At each end of a linear axis this plate joins the beam to the head that holds the belt pulley. Datum: middle of the beam's underside, at its end; y across, z up. The beam is 80 × 80, with M8 threads at y = ±20, z = 20 and pins of 9.95 mm at y = ±20, z = 60, whose heads are 14 across, 10.2 over flats and 4.8 thick. A screw from the beam's flank draws each pin into the beam with 3.7 kN, so the pin must not turn. The head is 80 wide, from z = 31.5 to 130.5, and hides the pins. It has M6 threads at (±23.5, 99) and (±30, 51) and 5 mm dowels at (±31, 109), which stand out 6 mm. A 32 mm belt passes at z = 44.9 to 49.4 and 112.6 to 117.1, pulling the head toward the beam with 2,670 and 5,270 N at worst. New belts are pushed through blind. Rubber bumpers on M6 studs 18 long stand at (±29, 120) on the beam's side; the head has holes 7 wide and 4.5 deep for the studs' ends. 400 a year; the carriage's top at z = 131 is the height limit.

The head hides part of this plate, so the order of fixing decides its two faces. The head's M6 screws enter from the beam's side, in counterbores 7 deep; the two M8 screws into the beam enter from outside, below the head, in counterbores 8.5 deep. In a 15 mm plate that leaves 8 and 6.5 mm under the heads.

The pins' heads lie in pockets 5 deep and 10.4 wide, which clear the head and stop the pins from turning. Their holes are reamed to 10, so the pins also locate the plate on the beam. Two windows of 37 × 9 pass the belt, with 1.2 mm chamfers on the edges that a new belt's end meets blind. The upper window's edge on the beam's side has none: there the end is put in by hand, in sight.

I mill it from 6061-T6 plate, 80 × 130.5. At 400 a year a casting would save little, since both faces and all the holes need machining anyway.

CAD program (build123d, mm):

```python
"""End plate. Its face toward the beam is x = 0, the head stands on x = -PLATE_T."""

import math
from build123d import *

WIDTH = 80
PULLEY_Z = 81
EDGE = 0.5  # broken edges and lead-ins
TAP_DRILL = {4: 3.3, 5: 4.2, 6: 5.0, 8: 6.8, 10: 8.5}
CLEARANCE = {3: 3.4, 4: 4.5, 5: 5.5, 6: 6.6, 8: 9.0}
CARBIDE_POINT = 140
MOUTH = 0.2  # chamfer of a tapped or reamed hole
REAM_STOCK = 0.2
HEAD = 99
HEAD_SCREW = 6
HEAD_SCREWS_UPPER = [(-23.5, 99), (23.5, 99)]
HEAD_SCREWS_LOWER = [(-30, 51), (30, 51)]
HEAD_SCREWS = HEAD_SCREWS_UPPER + HEAD_SCREWS_LOWER
DOWEL_D = 5
DOWEL_REAMED = 6.5
DOWEL_DRILLED = 8
DOWEL_FREE = 5.02
DOWELS = [(-31, 109), (31, 109)]
PLATE_T = 15
PLATE_H = PULLEY_Z + HEAD / 2
WINDOW_W, WINDOW_H, WINDOW_CORNER, WINDOW_OFFSET = 37, 9, 3.2, 33.5
FUNNEL = 1.2  # leads the belt's end into the windows
HEAD_SCREW_BORE, HEAD_SCREW_SUNK = 11, 7
FOOT_SCREW = 8
FOOT_SCREW_BORE = 14
FOOT_SCREW_SUNK = 8.5
BUMPER_Y = 29
BUMPER_Z = 120
BUMPER_STUD = 6
BUMPERS = [(-BUMPER_Y, BUMPER_Z), (BUMPER_Y, BUMPER_Z)]
GRID = 20  # the beam's M8 threads and the pins stand this far from its middle
PIN_D = 10
PIN_POCKET_L, PIN_POCKET_W, PIN_POCKET_DEPTH = 16.4, 10.4, 5  # keeps the pin from turning
PINS = [(y, WIDTH / 2 + GRID) for y in (-GRID, GRID)]


def tan(degrees):
    return math.tan(math.radians(degrees))


def half_section(points):
    """A closed outline of (radius, z) points, to be revolved about Z."""
    with BuildSketch(Plane.XZ) as section:
        with BuildLine():
            Polyline(*points, close=True)
        make_face()
    return section.sketch


def stepped_hole(d, depth, drill, drilled):
    """The room of a tapped or reamed hole: chamfered mouth at z = 0, finished size, then the drill and its point."""
    point = drill / 2 / tan(CARBIDE_POINT / 2)
    with BuildPart() as hole:
        revolve(half_section([(0, 0), (d / 2 + MOUTH, 0), (d / 2, -MOUTH), (d / 2, -depth), (drill / 2, -depth),
                              (drill / 2, -drilled), (0, -drilled - point)]), Axis.Z)
    return hole.part


def tapped_through(size, depth):
    return stepped_hole(size, depth, TAP_DRILL[size], depth + EDGE)


def dowel_hole(d):
    return stepped_hole(d, DOWEL_REAMED, DOWEL_D - REAM_STOCK, DOWEL_DRILLED)


def facing(origin, normal):
    return Plane(origin=origin, z_dir=normal).location


inward, outward = (1, 0, 0), (-1, 0, 0)
with BuildPart() as plate:
    with BuildSketch(Plane.YZ):
        Rectangle(WIDTH, PLATE_H, align=(Align.CENTER, Align.MIN))
        chamfer(vertices(), EDGE)
        with Locations((0, PULLEY_Z + WINDOW_OFFSET), (0, PULLEY_Z - WINDOW_OFFSET)):
            RectangleRounded(WINDOW_W, WINDOW_H, WINDOW_CORNER, mode=Mode.SUBTRACT)
    extrude(amount=-PLATE_T)
    head_side, beam_side = (face.inner_wires().sort_by(Axis.Z) for face in faces().filter_by(Axis.X).sort_by(Axis.X))
    chamfer([*head_side.edges(), *beam_side[0].edges()], FUNNEL)
    with Locations(*[facing((0, y, z), inward) for y, z in HEAD_SCREWS]):
        CounterBoreHole(CLEARANCE[HEAD_SCREW] / 2, HEAD_SCREW_BORE / 2, HEAD_SCREW_SUNK)
    with Locations(*[facing((-PLATE_T, y, WIDTH / 2 - GRID), outward) for y in (-GRID, GRID)]):
        CounterBoreHole(CLEARANCE[FOOT_SCREW] / 2, FOOT_SCREW_BORE / 2, FOOT_SCREW_SUNK)
    with Locations(*[facing((0, y, z), inward) for y, z in PINS]):
        add(stepped_hole(PIN_D, PLATE_T, PIN_D - REAM_STOCK, PLATE_T + EDGE), mode=Mode.SUBTRACT)
    with BuildSketch(Plane.YZ.offset(-PLATE_T)):
        with Locations(*PINS):
            RectangleRounded(PIN_POCKET_L, PIN_POCKET_W, WINDOW_CORNER)
    extrude(amount=PIN_POCKET_DEPTH, mode=Mode.SUBTRACT)
    with Locations(*[facing((0, y, z), inward) for y, z in BUMPERS]):
        add(tapped_through(BUMPER_STUD, PLATE_T), mode=Mode.SUBTRACT)
    with Locations(*[facing((-PLATE_T, y, z), outward) for y, z in DOWELS]):
        add(dowel_hole(DOWEL_FREE), mode=Mode.SUBTRACT)

result = plate.part
```
